Pilots hang a 160 g action camera on the nose of our quadcopter, and this piece holds it. The camera has two tongues that fit 3.2 mm gaps and turn on an M5 bolt with a hexagon nut; it is tilted by hand. Take as datum the middle of four standoffs at (±16, ±16.5) mm, on top of the 2 mm roof plate, nose toward -y. M3 screws come down into the standoffs, through aluminium spacers 4.5 mm across and 2.5 mm long that sit in your piece.

Two 2 x 6 mm tabs stand 0.3 mm out of the roof at (±12.3, -11), and your piece must press them down. At full thrust the camera pulls with 7 N, with its centre about 30 mm from the bolt. Rotor buzz should not reach the picture. Dry weather, -10 to +40 °C; 1,000 a year.

TPU answers two needs at once: it softens rotor vibration, and it gives by 0.3 mm over the tabs so that it holds them down. I mould it, with slides for the bolt hole and nut pocket, which lie across the pull.

The base is 2.5 mm thick, the spacers' own length, so the screws tighten on metal. Their holes are 0.25 mm tight and hold them. The bolt sits 11 mm above the roof and 7.8 mm ahead of the middle. With the camera tilted right forward, its downward pull makes 7 x 38 = 266 N·mm about the middle; over the 33 mm between front and rear screws that is only 8 N.

Three prongs stand on the base. The middle one is 3 mm thick. The outer ones are about 6 mm, since one of them holds the M5 nut in a pocket 3 mm deep. The gaps are 3.2 mm at the bolt and open slightly upward for draft, and the prongs flare into the base. A soft mount may nod in hard manoeuvres, which is to be tested.

The part in CadQuery (millimetres):

```python
"""Action mount."""

import math
import cadquery as cq

MOTOR_Y = 91.5
CORNERS = [(1, -1), (-1, -1), (-1, 1), (1, 1)]  # front left, front right, rear right, rear left
END_POST = (16, MOTOR_Y)
NOSE_POST = (16, -124.5)
SPACER_D, SPACER_L = 4.5, 2.5  # each spacer carries a screw's clamp through the mount
DRAFT = 1
FINE_DRAFT = 0.6
SOFT_PRESS = 0.25
MOUNT_T, MOUNT_EAR_R, PRONG_AT, PRONG_R = SPACER_L, 4.4, (-7.8, 11), 7.4
PRONGS_W, PRONG_T, PRONG_GAP, PRONG_BORE, NUT_AF, NUT_DEPTH = 21.4, 3, 3.2, 5.2, 8.1, 3


def belt(plane, nodes):
    """The outline, on a plane, of a belt that runs anticlockwise round circles (x, y, r). r < 0 is a hollow and r = 0 a sharp corner.
    A bare number is a hollow of that radius (a bulge, if negative) that touches both its neighbours."""
    circles = []
    for k, node in enumerate(nodes):
        if not isinstance(node, tuple):
            (ax, ay, ar), (bx, by, br) = nodes[k - 1], nodes[(k + 1) % len(nodes)]
            a, b, span = abs(node + ar), abs(node + br), math.hypot(bx - ax, by - ay)
            way = math.atan2(by - ay, bx - ax) - math.copysign(math.acos((a * a + span * span - b * b) / (2 * a * span)), node)
            node = (ax + a * math.cos(way), ay + a * math.sin(way), -node)
        circles.append((cq.Vector(node[0], node[1]), node[2]))
    ways = [
        math.atan2((d - c).y, (d - c).x) - math.asin(max(-1, min(1, (s - r) / (d - c).Length * (1 + 1e-12))))
        for (c, r), (d, s) in zip(circles, circles[1:] + circles[:1])
    ]

    def on(c, r, way):
        return c + cq.Vector(math.sin(way), -math.cos(way)) * r

    here = on(*circles[0], ways[-1])
    outline = cq.Workplane(plane).moveTo(here.x, here.y)
    for k, (c, r) in enumerate(circles):
        if r:
            sweep = math.copysign((math.copysign(1, r) * (ways[k] - ways[k - 1])) % math.tau, r)
            middle, here = on(c, r, ways[k - 1] + sweep / 2), on(c, r, ways[k])
            outline = outline.threePointArc((middle.x, middle.y), (here.x, here.y))
        there = on(*circles[(k + 1) % len(circles)], ways[k])
        if (there - here).Length > 1e-3:
            outline = outline.lineTo(there.x, there.y)
            here = there
    return outline.close()


def flipped(nodes, sx=1, sy=1):
    """The nodes mirrored, still anticlockwise."""
    out = [(n[0] * sx, n[1] * sy, n[2]) if isinstance(n, tuple) else n for n in nodes]
    return out[::sx * sy]


def both_sides(half, rear=(), front=()):
    """A whole outline from its +x side, given from nose to tail, and what lies across the two ends."""
    return [*half, *rear, *flipped(half, -1), *front]


def four(x, y):
    return [(sx * x, sy * y) for sx, sy in CORNERS]


def hexagon(across_flats):
    """The corners of a hexagon that has one of them straight up."""
    r = across_flats / 2 / math.cos(math.radians(30))
    return [(r * math.cos(math.radians(a)), r * math.sin(math.radians(a))) for a in range(30, 390, 60)]


MOUNT_Y = (NOSE_POST[1] - END_POST[1]) / 2

(y, z), w, flare = PRONG_AT, PRONGS_W / 2, 2.4
ear = (END_POST[0], -END_POST[1] - MOUNT_Y, MOUNT_EAR_R)
lean = math.tan(math.radians(DRAFT)) * (z + PRONG_R)

side = belt("YZ", [
    (y - PRONG_R - 1.8, 1, 0),
    (14.5, 1, 0),
    (11.5, MOUNT_T + 5.95, -6),
    (y, z, PRONG_R),
    (y - PRONG_R - 1.7, MOUNT_T + 1.45, -1.5),
    (y - PRONG_R - 1.8, MOUNT_T - 0.05, 0),
]).extrude(w + flare, both=True)
front = belt("XZ", both_sides([
    (w + flare, 1, 0),
    (w + flare, MOUNT_T - 0.05, 0),
    (w + flare - 0.1, MOUNT_T + flare - 0.25, 0.2 - flare),
    (w - lean, z + PRONG_R + 1, 0),
])).extrude(20, both=True)

gap_h = 2 * PRONG_R + 1
gap_grow = 2 * gap_h * math.tan(math.radians(FINE_DRAFT))
gap = (
    cq.Workplane("XY", origin=((PRONG_T + PRONG_GAP) / 2, 0, z - PRONG_R - 0.3))
    .rect(PRONG_GAP - 0.15, 50)
    .workplane(offset=gap_h)
    .rect(PRONG_GAP - 0.15 + gap_grow, 50 + gap_grow)
    .loft(combine=False)
)
prongs = side.intersect(front).cut(gap).cut(gap.mirror("YZ"))

bore = cq.Workplane("YZ").moveTo(*PRONG_AT).circle(PRONG_BORE / 2).extrude(w + 1, both=True)
nut_h = NUT_DEPTH + 1
nut = (
    cq.Workplane("YZ", origin=(w - NUT_DEPTH, y, z))
    .polyline(hexagon(NUT_AF))  # takes an M5 nut
    .close()
    .workplane(offset=nut_h)
    .polyline(hexagon(NUT_AF + 2 * nut_h * math.tan(math.radians(DRAFT))))
    .close()
    .loft(combine=False)
)

mount = (
    belt("XY", both_sides([*flipped([ear], 1, -1), 30, ear], rear=[40], front=[60]))
    .extrude(MOUNT_T, taper=DRAFT)
    .faces(">Z")
    .edges()
    .chamfer(0.9)
    .union(prongs)
    .cut(bore)
    .cut(nut)
    .copyWorkplane(cq.Workplane("XY", origin=(0, 0, MOUNT_T)))
    .pushPoints(four(*ear[:2]))
    .hole(SPACER_D - SOFT_PRESS)
)

result = mount
```
